The chassis is the frame of a SCARA robot's outer arm. Take x from the tool axis toward the elbow, and heights from the elbow reducer's mounting face. The 62 mm reducer hangs at x = 180 with twelve M3 on 56, and its motor adapter bears 7 mm higher. On the tool axis sits a spline nut: body 52, flange 68 resting at +2, four M4 on 60. Plates screw down with M4 at y = ±34: the lift motor's at x = 45.2 and 68.2, height 48; the idler's at 86.7 and 96.7 and the turn motor's at 122 and 145, height 22. A 60 mm idler wheel at x = 91.7 reaches to −3.3, its 17 mm hub to −11. The inner arm, 68 wide, passes under at −10 and folds to 142°, where its 14 mm stop sleeve, 42 mm from the elbow, must be met. A cover, 80.2 mm wide inside at +22, slips over and is held by three M4 a side at x = 23, 103 and 183, height 18. A top bracket stands on two M4 at x = 167 and 193, y = 35, height 22. Two M4 jack screws at y = ±34, height 30, run along x through the lift motor's seat and push the idler back. A 3 mm dowel at x = 207, y = −7.2 clocks the reducer, and four M4 from below at x = 38 and 56, y = ±24 take hose clips. The tool presses with 100 N; 200 a year.

Seats at several heights and a hollow middle would turn most of a solid block into chips, so this is an A356 sand casting, milled from above and below. Draft is 1.5° on the outline and in the trough, and the main seats have 2 mm of stock.

Two rails, mostly 10.6 wide and 20 high, run along a trough whose floor is 6 mm thick, and 16 over the belly; more than half of that is milled out for the idler wheel and its belt, which leaves 3.5. The rails carry the plates and stiffen the arm. Pressing gives 100 × 180 = 18 N m. Beside the elbow's seat the rails are 8.5 wide, and a cover screw's hole leaves 14 mm of height under it; that alone takes the load at 32 MPa. A pedestal raises the lift motor's seat.

The outline is milled to 80 mm, so the cover clears the rails' tops by 0.1 mm a side. Underneath, only the snout, a keel and a narrow sump round the idler's hub go below the inner arm's top. All three stay beside that arm at full fold. The belly narrows to a 38 mm neck near the elbow, which meets the stop sleeve at 142°.

The snout holds the spline nut's body. At the elbow a 7 mm ledge lies between reducer and adapter, and a 68 mm boss below it surrounds the reducer.

The model, in CadQuery:

```python
"""Chassis. x runs from the tool axis toward the elbow; heights are above the robot's table, with the elbow reducer's mounting face at 169."""

import math
import cadquery as cq

INNER_LINK, OUTER_LINK = 220, 180
REACH = INNER_LINK + OUTER_LINK
STOCK = 2  # machining stock on castings
LEAD_IN, EDGE_BREAK, CAST_BREAK = 0.5, 0.3, 0.5  # chamfers at the mouth of a seat, on an edge, and where a milled face meets a cast one
THREADS = {3: (0.5, 3.4), 4: (0.7, 4.5)}
PIN_D = 3
PIN_TIGHT = 0.03
RING_SCREWS = 12
ELBOW_D, ELBOW_PCD, ELBOW_LEDGE, ELBOW_BORE = 62, 56, 7, 44
ELBOW_Z = 169
RING_PIN_ANGLE = 180 / RING_SCREWS
NUT_D, NUT_FLANGE, NUT_FLANGE_T, NUT_PCD = 52, 68, 5, 60  # rotary nuts
NUT_TAIL = 32
SPLINE_NUT_Z, SPLINE_NUT_RING = 136, (22, 40)
NUT_BOLTS = (90, 150, 210, 270)
HOUSING_Z = SPLINE_NUT_Z + SPLINE_NUT_RING[1]
NUT_SEAT_Z = HOUSING_Z - NUT_FLANGE_T
SHORT_BELT_W, SHORT_BELT_Z, SHORT_BELT_CENTRES = 9, 172.2, 43.3
LIFT_X, IDLER_X = 58.2, 91.7
TURN_X = IDLER_X + SHORT_BELT_CENTRES
PULLEY_SIDE = 0.65
WHEEL_Z = SHORT_BELT_Z - SHORT_BELT_W / 2 - PULLEY_SIDE
WHEEL_HUB_L = 9
IDLER_Z = WHEEL_Z - WHEEL_HUB_L
BRACKET_SCREW_X = 5
BRACKET_JACK_Z = 199
BRACKET_JACK_CLEAR = 28
PLATE_SCREW_XS = (-13, 10)
IDLER_SLIDE = 2
SKIRT_Z, DECK_Z, RAIL_Z, PEDESTAL_Z = 171, 177, 191, 217
CHASSIS_PLAN, PEDESTAL_HALF = (-36.5, 214.5, 40, 40, 26), 39  # milled all round to fit in the cover
CHASSIS_DRAFT = 1.5
TROUGH_FRONT, TROUGH_HALF, RAIL_Y, PEDESTAL = 12, 29, 34, (36, 77)
BELLY_Z = 161
BELLY = [(0, 24), (30, 36), (104, 36), (139, 19), (160, 19)]  # half outline; its neck meets the elbow stop at 142 degrees
SNOUT = [(21, 140), (21.5, 149), (36.2, 165), (36.4, SKIRT_Z)]  # radius and height of the boss round the shaft
SUMP_R, SUMP_L, SUMP_Z, KEEL_ZS = 13, 7, 153, (148, 155)  # the sump is narrow, to clear the inner arm while the elbow's stop gives
ELBOW_BOSS_D, ELBOW_BOSS_Z = 68, 160.5
WHEEL_ROOM, WHEEL_FLOOR_Z, HUB_ROOM = (31, 12.5), 164.5, 20
COVER_SCREW_XS, COVER_SCREW_Z, CHASSIS_HALF = (23, 103, 183), 187, CHASSIS_PLAN[2]
TOOL_HOLES = [(x, y) for x in (38, 56) for y in (-24, 24)]  # M4 for the user's hose clips
LEG_SCREWS = [(167, 35), (193, 35)]


def polar(r, degrees):
    return r * math.cos(math.radians(degrees)), r * math.sin(math.radians(degrees))


def hull(circles, z, inset=0):
    """The outline that wraps the circles (x, y, r), given anticlockwise."""
    normals = [math.degrees(math.atan2(b[1] - a[1], b[0] - a[0]) - math.acos((a[2] - b[2]) / math.dist(a[:2], b[:2])))
               for a, b in zip(circles, circles[1:] + circles[:1])]

    def rim(circle, angle):
        x, y = polar(circle[2] - inset, angle)
        return circle[0] + x, circle[1] + y

    outline = cq.Workplane("XY", origin=(0, 0, z)).moveTo(*rim(circles[0], normals[-1]))
    for k, circle in enumerate(circles):
        start, end = normals[k - 1], normals[k]
        outline = (
            outline.threePointArc(rim(circle, start + (end - start) % 360 / 2), rim(circle, end))
            .lineTo(*rim(circles[(k + 1) % len(circles)], end))
        )
    return outline.close()


def corners(front, rear, half, front_r, rear_r):
    """Corner circles of a plan that is symmetric about x."""
    end = lambda x, r, way: [(x, 0, r)] if r == half else [(x, way * (r - half), r), (x, way * (half - r), r)]
    return end(front + front_r, front_r, -1) + end(rear - rear_r, rear_r, 1)


def drafted(circles, z0, z1, draft):
    """A prism of that outline at z0, which narrows toward z1."""
    inset = abs(z1 - z0) * math.tan(math.radians(draft))
    return cq.Workplane(obj=cq.Solid.makeLoft([hull(circles, z0).val(), hull(circles, z1, inset).val()], True))


def turned(points):
    """A half section (r, z), revolved about z."""
    return cq.Workplane("XZ").polyline(points).close().revolve(360, (0, 0, 0), (0, 1, 0))


def seat(d, depth, lead=LEAD_IN):
    """A flat-bottomed bore from z = 0 down, with its lead-in."""
    return turned([(0, 0), (d / 2 + lead, 0), (d / 2, -lead), (d / 2, -depth), (0, -depth)])


def drill_depth(m, thread):
    return thread + 1.5 * THREADS[m][0] + 0.1


def core_d(m):
    return round(m - THREADS[m][0] - 0.01, 1)


def tapped(m, thread):
    """A blind tapped hole from z = 0 down, with the tap drill's run-on and point."""
    core, deep = core_d(m) / 2, drill_depth(m, thread)
    return turned([(0, 0), (m / 2, 0), (m / 2, -thread), (core, -thread), (core, -deep), (0, -deep - 0.6 * core)])


def clear(m):
    return THREADS[m][1] / 2


def at(points, z, tool, down=False):
    """Copies of the tool at those points; its z points up, or down."""
    if down:
        tool = tool.rotate((0, 0, 0), (1, 0, 0), 180)
    return cq.Workplane("XY", origin=(0, 0, z)).pushPoints(points).eachpoint(lambda loc: tool.val().moved(loc))


def level(shape, z):
    return shape.edges().filter(lambda e: abs(e.BoundingBox().zmin - z) < 0.01 and abs(e.BoundingBox().zmax - z) < 0.01)


def blended(boss, z, r):
    """What hangs below z, with a fillet at its root."""
    slab = cq.Workplane("XY", origin=(0, 0, z)).box(2 * REACH, 2 * REACH, 10, centered=(True, True, False))
    return level(boss.union(slab), z).filter(lambda e: e.Length() < REACH).fillet(r).cut(slab)


def rail_holes(x, offsets):
    return [(x + dx, y) for dx in offsets for y in (-RAIL_Y, RAIL_Y)]


LIFT_HOLES, TURN_HOLES, IDLER_HOLES = rail_holes(LIFT_X, PLATE_SCREW_XS), rail_holes(TURN_X, PLATE_SCREW_XS), rail_holes(IDLER_X, (-BRACKET_SCREW_X, BRACKET_SCREW_X))
BRACKET_JACKS = [(y, BRACKET_JACK_Z) for y in (-RAIL_Y, RAIL_Y)]
RAIL_THREAD, NUT_THREAD = 8.5, 9.5
FLANK_X, FLANK_Y = CHASSIS_PLAN[0] + CHASSIS_PLAN[3], CHASSIS_HALF - CHASSIS_PLAN[4]  # a flank runs from the end of the nose's round to the end of the tail's
ADAPTER_SEAT_Z = ELBOW_Z + ELBOW_LEDGE
NUT_FLOOR_Z = SPLINE_NUT_Z + SPLINE_NUT_RING[0] - 0.5
RING_PIN = polar(ELBOW_PCD / 2, RING_PIN_ANGLE)
ELBOW_RING_PIN = (OUTER_LINK + RING_PIN[0], -RING_PIN[1])
WHEEL_POCKET = [(IDLER_X - IDLER_SLIDE, 0, WHEEL_ROOM[0] - 0.5), (IDLER_X, 0, WHEEL_ROOM[0]), (TURN_X, 0, WHEEL_ROOM[1]), (IDLER_X, 0, WHEEL_ROOM[0])]
HUB_POCKET = [(IDLER_X - IDLER_SLIDE, 0, HUB_ROOM / 2), (IDLER_X, 0, HUB_ROOM / 2)]

trough = (
    drafted(corners(TROUGH_FRONT, OUTER_LINK + TROUGH_HALF, TROUGH_HALF, 10, TROUGH_HALF), DECK_Z, PEDESTAL_Z + 1, -CHASSIS_DRAFT)
    .faces("<Z").edges().fillet(3)
)

belly_outline = (
    cq.Sketch()
    .polygon([(x, -y) for x, y in BELLY] + BELLY[::-1] + [(BELLY[0][0], -BELLY[0][1])])
    .vertices("not (<X or >X)")
    .fillet(20)
)
belly = (
    cq.Workplane(cq.Plane((0, 0, SKIRT_Z), (1, 0, 0), (0, 0, -1)))
    .placeSketch(belly_outline)
    .extrude(SKIRT_Z - BELLY_Z, taper=5)
    .faces("<Z").edges().fillet(3)
)

# round the idler wheel's hub
sump = (
    drafted([(IDLER_X - SUMP_L, 0, SUMP_R), (IDLER_X, 0, SUMP_R)], BELLY_Z + 1, SUMP_Z, 5)
    .faces("<Z").edges().fillet(3)
)

keel_slope = cq.Plane((10, 0, KEEL_ZS[0]), normal=(KEEL_ZS[0] - KEEL_ZS[1], 0, IDLER_X - SUMP_L - SUMP_R - 10))
keel = (
    drafted([(10, 0, 9), (IDLER_X - 10, 0, 7)], BELLY_Z + 1, KEEL_ZS[0], 10)
    .intersect(cq.Workplane(keel_slope).box(REACH, REACH, REACH, centered=(True, True, False)))
)

foot = SNOUT[0][1] - STOCK
snout = turned([(0, foot), (SNOUT[0][0] - 0.1, foot), *SNOUT[1:], (0, SKIRT_Z)])

boss_h = SKIRT_Z - ELBOW_BOSS_Z + STOCK
boss = cq.Workplane(obj=cq.Solid.makeCone(ELBOW_BOSS_D / 2 - 0.3, ELBOW_BOSS_D / 2, boss_h, cq.Vector(OUTER_LINK, 0, SKIRT_Z - boss_h)))

# outline, rail tops and pedestal
envelope = (
    hull(corners(*CHASSIS_PLAN), SNOUT[0][1])
    .extrude(RAIL_Z - SNOUT[0][1])
    .union(
        cq.Workplane("XY", origin=(PEDESTAL[0], 0, RAIL_Z))
        .box(PEDESTAL[1] - PEDESTAL[0], 2 * PEDESTAL_HALF, PEDESTAL_Z - RAIL_Z, centered=(False, True, False))
    )
)

chassis = (
    cq.Workplane("XY", origin=(0, 0, SKIRT_Z))
    .box(2 * REACH, REACH, PEDESTAL_Z - SKIRT_Z, centered=(True, True, False))
    .cut(trough)
    .union(blended(belly, SKIRT_Z, 2.5))
    .union(blended(sump, BELLY_Z, 3))
    .union(blended(keel, BELLY_Z, 3))
    .union(blended(snout, SKIRT_Z, 2))
    .union(blended(boss, SKIRT_Z, 2))
    .intersect(envelope)
)

# the outline's lower edge is broken along both flanks, clear of the snout and the elbow boss
flank_break = (
    hull(corners(*CHASSIS_PLAN), SKIRT_Z, -1)
    .extrude(CAST_BREAK)
    .cut(drafted(corners(*CHASSIS_PLAN), SKIRT_Z + CAST_BREAK, SKIRT_Z, 45))
    .cut(cq.Workplane("XY", origin=(FLANK_X - REACH / 2, 0, 0)).box(REACH, REACH, 2 * REACH))
    .cut(cq.Workplane("XY").box(2 * REACH, 2 * FLANK_Y, 2 * REACH))
)
chassis = chassis.cut(flank_break)

# seat of the spline nut and the nut housing
chassis = (
    chassis.cut(seat(NUT_FLANGE, RAIL_Z - NUT_SEAT_Z).translate((0, 0, RAIL_Z)))
    .cut(seat(NUT_D, NUT_SEAT_Z - NUT_FLOOR_Z).translate((0, 0, NUT_SEAT_Z)))
    .cut(cq.Workplane("XY").circle(NUT_TAIL / 2 + 1).extrude(NUT_SEAT_Z))
    .faces("<Z").edges().chamfer(CAST_BREAK)
)

# these holes run out in the snout's cone
nut_bolts = cq.Workplane("XY", origin=(0, 0, NUT_SEAT_Z)).pushPoints([polar(NUT_PCD / 2, a) for a in NUT_BOLTS])
chassis = (
    chassis.cut(nut_bolts.circle(2).extrude(-NUT_THREAD))
    .cut(
        cq.Workplane("XY", origin=(0, 0, NUT_SEAT_Z))
        .pushPoints([polar(NUT_PCD / 2, a) for a in NUT_BOLTS])
        .circle(core_d(4) / 2)
        .extrude(SNOUT[1][1] - NUT_SEAT_Z)
    )
)

for r, depth in ((clear(4), BRACKET_JACK_CLEAR), (2, PEDESTAL[1] - PEDESTAL[0])):
    chassis = chassis.cut(cq.Workplane("YZ", origin=(PEDESTAL[0], 0, 0)).pushPoints(BRACKET_JACKS).circle(r).extrude(depth))

# room of the idler wheel and the short belt
chassis = (
    chassis.cut(hull(WHEEL_POCKET, WHEEL_FLOOR_Z).extrude(PEDESTAL_Z - WHEEL_FLOOR_Z))
    .cut(hull(HUB_POCKET, IDLER_Z - 1).extrude(WHEEL_HUB_L))
)

# elbow: the unit's seat below, the adapter's above
chassis = chassis.cut(cq.Workplane("XY", origin=(OUTER_LINK, 0, ELBOW_BOSS_Z)).circle(ELBOW_BOSS_D / 2 + 0.5).extrude(-2 * STOCK))
chassis = level(chassis, ELBOW_BOSS_Z).chamfer(EDGE_BREAK)
chassis = (
    chassis.cut(at([(OUTER_LINK, 0)], ELBOW_BOSS_Z, seat(ELBOW_D, ELBOW_Z - ELBOW_BOSS_Z), down=True))
    .cut(cq.Workplane("XY", origin=(OUTER_LINK, 0, ADAPTER_SEAT_Z)).circle(ELBOW_D / 2 + 0.5).extrude(RAIL_Z - ADAPTER_SEAT_Z))
    .cut(seat(ELBOW_BORE, ELBOW_LEDGE).translate((OUTER_LINK, 0, ADAPTER_SEAT_Z)))
    .cut(
        cq.Workplane("XY", origin=(OUTER_LINK, 0, ADAPTER_SEAT_Z))
        .polarArray(ELBOW_PCD / 2, 0, 360, RING_SCREWS)
        .circle(clear(3))
        .extrude(-ELBOW_LEDGE)
    )
    .cut(cq.Workplane("XY", origin=(*ELBOW_RING_PIN, ELBOW_Z)).circle((PIN_D - PIN_TIGHT) / 2).extrude(ELBOW_LEDGE))
)

chassis = (
    chassis.cut(at(LIFT_HOLES, PEDESTAL_Z, tapped(4, RAIL_THREAD)))
    .cut(at(TURN_HOLES + IDLER_HOLES + LEG_SCREWS, RAIL_Z, tapped(4, RAIL_THREAD)))
    .cut(at(TOOL_HOLES, BELLY_Z, tapped(4, RAIL_THREAD), down=True))
    .cut(at(TOOL_HOLES, BELLY_Z, seat(4, RAIL_THREAD, EDGE_BREAK), down=True))
    .cut(
        cq.Workplane("XZ")
        .pushPoints([(x, COVER_SCREW_Z) for x in COVER_SCREW_XS])
        .circle(2)
        .extrude(CHASSIS_HALF, both=True)
    )
)

result = chassis
```
